- Closes one flank of a heated shaker cabinet, leads warm air down past the flasks and gives a handhold. Two per cabinet, left and right: 800 a year.
- Datum: x outwards from the inner face, y from mid-depth (front negative on the right side), z from the bench.
- The cabinet runs from z 10 to 630 and y ±288; up to 120 mm outwards is free.
- M5 inserts, 7 × 10 mm, take: base pan at y ±250, z 40 and 80; module brackets at x 30, y ±190, z 535; head rail at y −262 and −243, z 535; rear wall at y 262, z 238 and 535.
- Drip tray's top: z 108. Module's underside: z 556.5; its air arrives above that, within y ±96. A grille, 266 × 78 × 1 mm, is glued in across the air's way down, at z 564.5 and centred on y 0.
- The flask tray and the table under it sweep to x 2.5 at z 133 to 141.
- Two M8 hose fittings at y 100, z 388 and 420; they clamp 11 mm.
- Damp air to 65 °C, detergent; lifting load 350 N.

The part needs a deep hollow, many threaded points and a handhold, and must stay stiff in damp 65 °C air. I press it in bakelite and paint it. The tool opens along x, so ribs, bosses and shelves all run that way with draft.

The 6 mm wall bows from 52 mm deep at front and rear to 97.5 mm in the middle, which clears the tray and leaves an air passage. Six vertical ribs, standing 14 mm off the wall, stiffen it without blocking the falling air. One shelf meets the drip tray at z 108. The other, at the ceiling, has a 244 × 74 mm opening for the air.

Ten inserts are used, but I mould twelve bosses, the same to front and rear. Turned half round, the part then serves the other flank, and one tool makes all 800.

The lifting recess is 130 mm wide and 20 mm deep, with a flat upper edge for the fingers. Roots are rounded 3 mm at ribs and 2 mm at bosses.

CAD program (FreeCAD, mm):

```python
"""Side."""

import FreeCAD as App
import Part
from FreeCAD import Vector
from math import atan2, cos, pi, radians, sin, sqrt, tan

WIDTH, DEPTH, HEIGHT, FOOT_H = 635, 576, 630, 10
HALF = 220  # from the cabinet's middle to this part's inner face
BACK = DEPTH / 2
SILL_Z, CEILING_Z = 105, 556.5
SHEET = 2
BULGE, JAMB_W = WIDTH / 2 - HALF, 52
ARC_R = (BACK**2 + (BULGE - JAMB_W) ** 2) / (2 * (BULGE - JAMB_W))
WALL, JAMB_T, DRAFT, EDGE_R = 6, 10, 1, 5
ROOT_R, BOSS_ROOT_R = WALL / 2, 2  # where ribs, shelves and bosses meet the wall
RIBS_Y, RIB_H, RIB_Z = (-225, -135, -45, 45, 135, 225), 20, (155, 540)
GRIP_W, GRIP_H, GRIP_TOP, GRIP_DEEP = 130, 55, 140, 20
PORT_Y, PORTS_Z, PORT_X = 100, (420, 388), (83, 94)
BOSS_D, INSERT_D, INSERT_L = 13, 7, 10
PAN_BOLTS = [(y, z) for y in (-250, 250) for z in (40, 80)]
KNOB_Y, KNOB_Z = 262, 238
BRACKET_Y = 190
BRACKET_Z = 535
BRACKET_SET = 30
SHELF_Z = CEILING_Z + SHEET
FLANGE_BOLTS_Z = (KNOB_Z, BRACKET_Z)
GRILLE_L = 266
GRILLE_W = 78
AIR_OPENING = (GRILLE_L - 22, GRILLE_W - 4)  # in the shelf under the grille
TUB_T = 3
HEAD_BOLTS = (-262, -243)
UP = Vector(0, 0, 1)
LEFT = Vector(-1, 0, 0)
RIGHT = Vector(1, 0, 0)


def drill(part, points, d, depth, way):
    """Holes in the part, from each point along way."""
    return part.cut([Part.makeCylinder(d / 2, depth, Vector(*p), way) for p in points])


def block(length, z, width, height, taper):
    """A drafted block from x = 0 to length, centred on y = 0 and z; width and height are those at x = 0."""
    def outline(x, grow):
        w, h = width / 2 + grow, height / 2 + grow
        return Part.makePolygon([Vector(x, -w, z - h), Vector(x, w, z - h), Vector(x, w, z + h),
                                 Vector(x, -w, z + h), Vector(x, -w, z - h)])

    return Part.makeLoft([outline(0, 0), outline(length, -length * tan(radians(taper)))], True, True)


def skin(y):
    return BULGE - ARC_R + sqrt(ARC_R**2 - y**2)


def side_body(wall, jamb, radius):
    body = block(BULGE + 5, (HEIGHT + FOOT_H) / 2, DEPTH - 2 * jamb, HEIGHT - FOOT_H - 2 * wall, DRAFT)
    centre = Vector(BULGE - ARC_R, 0, 0)
    bulge = Part.makeCylinder(ARC_R - wall, HEIGHT + 10, centre)
    bulge.rotate(centre, UP, 180)  # the seam goes to the far side
    body = body.common(bulge)
    return body.makeFillet(radius, [e for e in body.Edges if e.CenterOfMass.x > 1])


def grip_pocket(wall):
    """The lifting recess, grown by wall."""
    top, rise, half = GRIP_TOP + wall, GRIP_H + 2 * wall, GRIP_W / 2 + wall
    arc_r = (half**2 + rise**2) / (2 * rise)
    arc_z = top - rise + arc_r
    corner_r = 5 + wall
    corner_z = top - corner_r
    corner_y = sqrt((arc_r - corner_r) ** 2 - (arc_z - corner_z) ** 2)
    meet = atan2(corner_z - arc_z, corner_y)  # direction in which corner and arc touch

    def mouth(x, grow):
        def arc(y, z, r, angles):
            return Part.Arc(*[Vector(x, y + r * cos(a), z + r * sin(a)) for a in angles]).toShape()

        r = corner_r + grow
        return Part.Wire([
            Part.makeLine(Vector(x, -corner_y, top + grow), Vector(x, corner_y, top + grow)),
            arc(corner_y, corner_z, r, (pi / 2, (pi / 2 + meet) / 2, meet)),
            arc(0, arc_z, arc_r + grow, (meet, -pi / 2, -pi - meet)),
            arc(-corner_y, corner_z, r, (pi - meet, (3 * pi / 2 - meet) / 2, pi / 2)),
        ])

    x, length = BULGE - GRIP_DEEP - wall, GRIP_DEEP + wall + 2
    return Part.makeLoft([mouth(x, 0), mouth(x + length, length * tan(radians(3)))], True, True)


def side_outside():
    outside = side_body(0, 0, EDGE_R).cut(grip_pocket(0))
    return outside.fuse([Part.makeCone(9, 10, 5, Vector(PORT_X[1], PORT_Y, z), LEFT) for z in PORTS_Z])


def side_inserts(rear):
    """(x, y, z) of the faces of the bosses in use; rear is the sign of y at the cabinet's back."""
    return ([(0, y, z) for y, z in PAN_BOLTS] + [(BRACKET_SET, y, BRACKET_Z) for y in (-BRACKET_Y, BRACKET_Y)]
            + [(0, rear * y, BRACKET_Z) for y in HEAD_BOLTS] + [(0, rear * KNOB_Y, z) for z in FLANGE_BOLTS_Z])


def side_bosses():
    """One moulding serves left and right."""
    return sorted({*side_inserts(1), *side_inserts(-1)})


def shelf(z):
    return block(BULGE, z, DEPTH, WALL, -DRAFT)


def rib(y):
    def slot(x, r):
        low, high = RIB_Z[0] + (WALL - 1) / 2, RIB_Z[1] - (WALL - 1) / 2
        return Part.Wire([
            Part.makeLine(Vector(x, y + r, low), Vector(x, y + r, high)),
            Part.Arc(Vector(x, y + r, high), Vector(x, y, high + r), Vector(x, y - r, high)).toShape(),
            Part.makeLine(Vector(x, y - r, high), Vector(x, y - r, low)),
            Part.Arc(Vector(x, y - r, low), Vector(x, y, low - r), Vector(x, y + r, low)).toShape(),
        ])

    r = (WALL - 1) / 2
    return Part.makeLoft([slot(skin(y) - RIB_H, r), slot(skin(y), r + RIB_H * tan(radians(3)))], True, True)


def round_roots(room, features, radius):
    """Cuts the features from the room and rounds the corners in which they meet the wall; the open face keeps its edges."""
    old = Part.Compound([e for s in [room] + features for e in s.Edges if not e.Degenerated])
    room = room.cut(features)
    roots = []
    for e in room.Edges:
        if e.Degenerated:
            continue
        middle = e.valueAt((e.FirstParameter + e.LastParameter) / 2)
        if middle.x > 1 and old.distToShape(Part.Vertex(middle))[0] > 0.01:
            roots.append(e)
    return room.makeFillet(radius, roots)


room = side_body(WALL, JAMB_T, ROOT_R)
# recess, chamber floor and ceiling
room = round_roots(room, [grip_pocket(WALL), shelf(SILL_Z + TUB_T - WALL / 2), shelf(SHELF_Z + WALL / 2)], ROOT_R)
flare = 2 * AIR_OPENING[1] * tan(radians(DRAFT))
room = room.fuse(block(AIR_OPENING[1], SHELF_Z + WALL / 2, AIR_OPENING[0] + flare, 3 * WALL + flare, DRAFT))
for y in RIBS_Y:
    room = round_roots(room, [rib(y)], ROOT_R)
room = round_roots(room, [Part.makeCone(BOSS_D / 2, BOSS_D / 2 + 1, BULGE, Vector(*p), RIGHT)
                          for p in side_bosses()], BOSS_ROOT_R)
room = round_roots(room, [Part.makeCone(9, 10, 6, Vector(PORT_X[0], PORT_Y, z), RIGHT)
                          for z in PORTS_Z], BOSS_ROOT_R)

side = side_outside().cut(room)
side = drill(side, side_bosses(), INSERT_D + 0.1, INSERT_L + 3, RIGHT)
side = drill(side, [(PORT_X[0], PORT_Y, z) for z in PORTS_Z], 8.4, 15, RIGHT)

result = side
Part.show(result)
```
